- Locks a plug on a round collar and frees it at a thumb's push from the right.
- Datum: the collar's axis Y (front negative); X right, Z up. Travel is 1.6 mm, left and 35° down; v is measured square to it, upward.
- Collar: Ø15.6, entering from the front. When home, its tip ring ends at y −2.3, then a groove Ø13.4.
- Housing: pocket y −7.4 to −1.5, x −8.2 to 5.7, z above −17, below a shroud Ø16 inside and Ø18.4 outside. Two rounded keys stand 0.35 out from the shroud, 18.5° and 38° left of straight down; a cover that slides on them closes the pocket's front. The shroud's window has a sill at v −4.5. A guide groove 1.6 wide, 1 deep, lies in the pocket's floor at v −10.1.
- Button hole: 4.6 wide, at y −3.9, oblong, its ends centred at z −11.7 and −13.8; housing's face at x 9.2, hollowed to 7.1.
- Return spring: Ø3 outside, Ø2.3 inside, at v −8.4; 2.2 to 4.1 N.
- 90 N pull on the locked collar.
- 200,000 a year.

One moulding in PA6-GF30 V0 can be button, guide and catch together. It is a plate 5.5 mm thick, with 0.2 mm play front and back.

- A bolt 2 mm wide runs through the window, its lower flank 0.1 mm above the sill. Its end is the catch, which reaches 0.9 mm past the collar's edge. After 1.6 mm of travel it stands about 0.5 mm clear.
- The catch's back is square, at y −2.8. It overlaps the ring by about 1.9 mm², so 90 N gives 47 MPa.
- Toward the front, after a 0.6 mm land, the catch falls away at 18.5°, so the entering collar drives it aside. The end face is skewed 24°, and the sill takes the side thrust this causes.
- A tongue 6 × 1.2 × 1 mm in the floor groove keeps the travel at 35°.
- The Ø4.2 button ends level with the housing's side, 2.1 mm proud of the hollow.
- A tapered post, Ø2.1 at its root, centres the spring.
- A slot cored from the front evens out the thick plate.

The part in CadQuery (millimetres):

```python
"""Latch slider. A plate under the shroud, with the bolt on top, the button at the right, and a guide tongue behind."""

from math import cos, radians, sin, tan
import cadquery as cq

DRAFT = 0.6
SLOPE = tan(radians(DRAFT))
PLAY = 0.2
HEAD_R = 9.2
HEAD_DEPTH = 16.8
FRONT = -HEAD_DEPTH / 2
SHROUD_BORE = 16
GAP_FLOOR = -0.3
KEY_ANGLES, KEY_R, KEY_H = (232, 251.5), 1, 0.35
COVER_WALL = 1
COVER_UNDER = FRONT + COVER_WALL
BUTTON_D, BUTTON_END, BUTTON_Y, BUTTON_Z, BUTTON_EDGE = 4.2, HEAD_R, -3.9, -11.7, 0.6
BOLT_U, BOLT_V, BOLT_W = -9.6, -4.4, 2  # its lower flank slides on the sill of the shroud's window
CATCH_U = -5.6
CATCH_SKEW = 24
CATCH_BACK, CATCH_LAND, CATCH_RAMP = GAP_FLOOR - 2.5, 0.6, 18.5  # drops in 0.3 before the collar bottoms
SLIDE_ANGLE = 35
SLIDE = cq.Vector(cos(radians(SLIDE_ANGLE)), 0, sin(radians(SLIDE_ANGLE)))
POCKET_FLOOR = -1.5
SLIDER_FRONT, SLIDER_BACK = COVER_UNDER + PLAY, POCKET_FLOOR - PLAY
SLIDER_LEFT, SLIDER_RIGHT, SLIDER_TOP, SLIDER_FOOT, SLIDER_U = -5.6, 5.7, -8.1, -14, -8.7
SLIDER_CHAMFER, CORING_L, CORING_W, CORING_X = 0.5, 5, 2, 1.8
TONGUE_U, TONGUE_V, TONGUE_L, TONGUE_W, TONGUE_H = -1, -10.1, 6, 1.2, 1
SPRING_V = -8.4
POST_D = 2.1
POST_L = 1
SPRING_D = 3


def front_plane(y):
    """Workplane at y, with X and Z as its axes; its normal points to the front."""
    return cq.Workplane("XZ", origin=(0, y, 0))


def slide_plane(y):
    """The same plane, with U and V as its axes."""
    return cq.Workplane(cq.Plane(origin=(0, y, 0), xDir=SLIDE, normal=(0, -1, 0)))


def shroud(gap=0):
    """The shroud with the two keys on which the cover slides, as deep as the slider."""
    key_r = HEAD_R + KEY_H - KEY_R
    keys = [(key_r * cos(radians(angle)), key_r * sin(radians(angle))) for angle in KEY_ANGLES]
    return (
        front_plane(SLIDER_BACK).circle(HEAD_R + gap).extrude(depth)
        .union(front_plane(SLIDER_BACK).pushPoints(keys).circle(KEY_R + gap).extrude(depth))
    )


ramp = radians(CATCH_RAMP)
depth = SLIDER_BACK - SLIDER_FRONT
shoulder = SLIDER_RIGHT - (SLIDER_BACK - COVER_UNDER) * SLOPE  # rests on the pocket's drafted wall

# The bolt's end is the catch. Toward the front it falls away, so that the entering collar drives it aside
bolt = [
    (CATCH_U, BOLT_V),
    (CATCH_U - BOLT_W * tan(radians(CATCH_SKEW)), BOLT_V + BOLT_W),
    (BOLT_U, BOLT_V + BOLT_W),
    (BOLT_U, BOLT_V),
]
land = slide_plane(CATCH_BACK).polyline(bolt).close().extrude(CATCH_LAND)
fall = (cq.Vector(0, -cos(ramp), 0) - SLIDE * sin(ramp)) * ((CATCH_BACK - CATCH_LAND - SLIDER_FRONT) / cos(ramp))
catch = cq.Solid.extrudeLinear(land.faces("<Y").val(), fall)

spring_room = (
    slide_plane(SLIDER_BACK)
    .moveTo(SLIDER_U - HEAD_R, SPRING_V + SPRING_D / 2 + 2 * PLAY - HEAD_R)
    .rect(HEAD_R, HEAD_R, centered=False)
    .extrude(depth)
)
slider = (
    front_plane(SLIDER_BACK)
    .moveTo(SLIDER_LEFT, SLIDER_FOOT)
    .rect(shoulder - SLIDER_LEFT, SLIDER_TOP - SLIDER_FOOT, centered=False)
    .extrude(depth)
    .cut(spring_room)
    .cut(shroud(PLAY))
    .union(slide_plane(SLIDER_BACK).polyline(bolt).close().extrude(depth))
    .cut(front_plane(SLIDER_BACK).circle(SHROUD_BORE / 2 + PLAY).extrude(depth))
    .union(land)
    .union(cq.Workplane(obj=catch))
)

# Trim the left side and the bolt's tail
left = cq.Workplane("YZ", origin=(SLIDER_LEFT, 0, 0)).rect(4 * HEAD_R, 4 * HEAD_R).extrude(-HEAD_R)
tail = (
    cq.Workplane(cq.Plane(origin=SLIDE * BOLT_U, xDir=(0, 1, 0), normal=SLIDE))
    .rect(4 * HEAD_R, 4 * HEAD_R)
    .extrude(-HEAD_R)
)
slider = slider.cut(left).cut(tail)
slider = slider.faces("<X").edges("<Y").chamfer(SLIDER_CHAMFER)

coring = (
    cq.Workplane("ZX", origin=(CORING_X, SLIDER_FRONT, BUTTON_Z))
    .slot2D(CORING_L, CORING_W, 90)
    .extrude(CATCH_BACK - SLIDER_FRONT, taper=DRAFT)
)
tongue = (
    slide_plane(SLIDER_BACK)
    .center(TONGUE_U - TONGUE_L / 2, TONGUE_V)
    .rect(TONGUE_L, TONGUE_W)
    .extrude(-TONGUE_H)
)
button = (
    cq.Workplane("YZ", origin=(shoulder, BUTTON_Y, BUTTON_Z))
    .circle(BUTTON_D / 2)
    .extrude(BUTTON_END - shoulder)
)
slider = slider.cut(coring).union(tongue).union(button)
slider = slider.faces(">X").edges().fillet(BUTTON_EDGE)

post = cq.Solid.makeCone(
    POST_D / 2,
    POST_D / 2 - PLAY,
    POST_L,
    pnt=slide_plane(BUTTON_Y).plane.toWorldCoords((SLIDER_U, SPRING_V)),
    dir=SLIDE * -1,
)
result = slider.union(cq.Workplane(obj=post))
```
